A multi-turn actuator has a socket for square drives, but this valve's stem ends in a keyed shaft. A coupling piece has to join them. Heights are from the stem's shoulder, on which it rests.

- Stem: 18 mm diameter, 32 mm long above the shoulder, with a 6 × 6 × 28 parallel key from +1.5 to +29.5. The key's top lies 11.5 mm from the axis.
- Actuator: eight-point socket for a 27 mm square, mouth at +23, 24 mm deep, closed at +53. The actuator is lowered onto the coupling from above.
- Round it, below the socket: a 58 mm bore.
- Torque: 50 Nm when the valve shuts, 100 Nm at the actuator's rating, in both directions.
- Damp air, −28 to 60 °C.
- 2,000 a year.

The torque enters through a square and leaves through a small key, and the key is the tighter spot. At 50 Nm it presses on the hub with 50,000/9 = 5.6 kN over 22 × 2.5 mm, about 100 MPa, and twice that at 100 Nm. Alloy steel 42CrMo4 bears this; phosphating gives some protection from damp.

The piece is turned 36 mm round and 46 long, and its upper 24 mm is milled to a 26.9 mm square. The square begins at +22, just below the socket's mouth, so 23 mm of it engages, 22 mm below the chamfer on its flats. Sharp corners would measure 38 mm across; the round trims them to 36.

The keyway points at a corner of the square. Toward a flat, only 1.65 mm of steel would remain over it; toward the corner the thinnest wall is 3 mm, or 2 mm at the chamfered top edge, well above the key. It runs the whole length, so that a broach can pass through.

The 1 mm chamfer on the round breaks only the trimmed corners, which clear the socket by 1 mm anyway. The flats have just 0.05 mm of play a side, and with sharp top edges nothing would lead the square into the socket. So the top edges of all four flats have a 1 mm chamfer too, which lets the square enter from up to 1 mm off centre.

CAD program (CadQuery, mm):

```python
"""Adapter."""

import math
import cadquery as cq

STEM_END_D = 18
STEM_KEY_WIDTH, STEM_KEY_HUB = 6, 11.8  # DIN 6885; hub from the axis
SQUARE, ADAPTER_D, ADAPTER_L, SQUARE_L = 27, 36, 46, 24
LEAD = 1  # chamfer on the flats, which leads the square into the socket

keyway = cq.Workplane("XY").box(
    STEM_KEY_HUB, STEM_KEY_WIDTH, ADAPTER_L, centered=(False, True, False)
)

# A blunt pyramid; its sides slope at 45 degrees and cut only the flats' top edges
lead_in = (
    cq.Workplane("XY")
    .polygon(4, (SQUARE - 0.1 + 2 * (ADAPTER_L - LEAD)) * math.sqrt(2))
    .workplane(offset=ADAPTER_L)
    .polygon(4, (SQUARE - 0.1 - 2 * LEAD) * math.sqrt(2))
    .loft()
)

result = (
    cq.Workplane("XY")
    .circle(ADAPTER_D / 2)
    .circle(STEM_END_D / 2)
    .extrude(ADAPTER_L)
    .faces(">Z")
    .edges(cq.selectors.RadiusNthSelector(-1))
    .chamfer(1)
    .faces(">Z")
    .workplane(origin=(0, 0, ADAPTER_L))
    .circle(ADAPTER_D)
    .polygon(4, (SQUARE - 0.1) * math.sqrt(2))
    .cutBlind(-SQUARE_L)
    .intersect(lead_in)
    .cut(keyway)
)
```
